- Purpose: pass the clamp load of a union nut into the plastic journal that the nut turns on, and stop the journal from pulling out of the nut.
- Datum: the lower face of a groove in the journal. The groove is 47.8 across and 3.25 high; the journal is 50 across above and below it.
- The only way in is from below, over 2 mm of full journal with a 0.25 chamfer, with the nut already in place.
- The nut presses down on a 30° cone, 52.4 across at 2.5 above the datum and 50.5 across at 3.05.
- Load: 450 N downward. The nut slides on this part as it closes.
- The journal is PTFE and should see less than 5 MPa.
- The rim of the adapter's neck, which the nut screws onto, lies 2 below the datum and must stay free.
- No liquid; 0 to 80 °C.
- Yearly need: 2,000.

A closed ring would have to stretch 4.6% all round to pass from 47.8 over the 50 mm journal. With a 2 mm split it only bends open, then springs into the groove. A lead-in widens the top of the bore to 49.5 over 1.5 mm, to match the chamfered foot of the journal.

PP is springy, and if the ring sticks to the nut it can still turn on the slippery PTFE. The ring moulds in a plain two-part tool, as it has no undercut.

It is 3.05 high, 0.2 less than the groove, so it drops in without force. Its upper edge has the nut's own 30° cone. The load therefore pushes the ring inward, and the split cannot open while the nut is tight.

Underneath, the ring bears on the journal from 47.8 to 50: 450 N / 169 mm² = 2.7 MPa on average, within the limit for PTFE.

The part in OpenSCAD (millimetres):

```openscad
// Thrust ring. z = 0 is the foot of its cone, 2.5 above the datum.

$fn = 192;

NUT_HOLE = 50.5;
RING_D = 52.4;
RING_BORE = 47.8;
RING_H = 2.5;
RING_GAP = 2;
RING_CONE = 30;
RING_LEAD_H = 1.5;
JOURNAL_D = 50;
EDGE = 0.5;

// The height of the cone on which the nut presses the thrust ring.
function thrust_z(d) = (RING_D - d) / 2 * tan(RING_CONE);

// Half a section about z, from [diameter, height] corners.
module section(points) {
    polygon([for (p = points) [p[0] / 2, p[1]]]);
}

module turned(points) {
    rotate_extrude() section(points);
}

top = thrust_z(NUT_HOLE);

difference() {
    turned([
        [RING_BORE, -RING_H],
        [RING_D, -RING_H],
        [RING_D, 0],
        [NUT_HOLE, top],
        [JOURNAL_D - EDGE, top],
        [RING_BORE, top - RING_LEAD_H]
    ]);
    translate([RING_D / 2, 0, 0])
        cube([RING_D / 2, RING_GAP, 4 * RING_H], center = true);
}
```
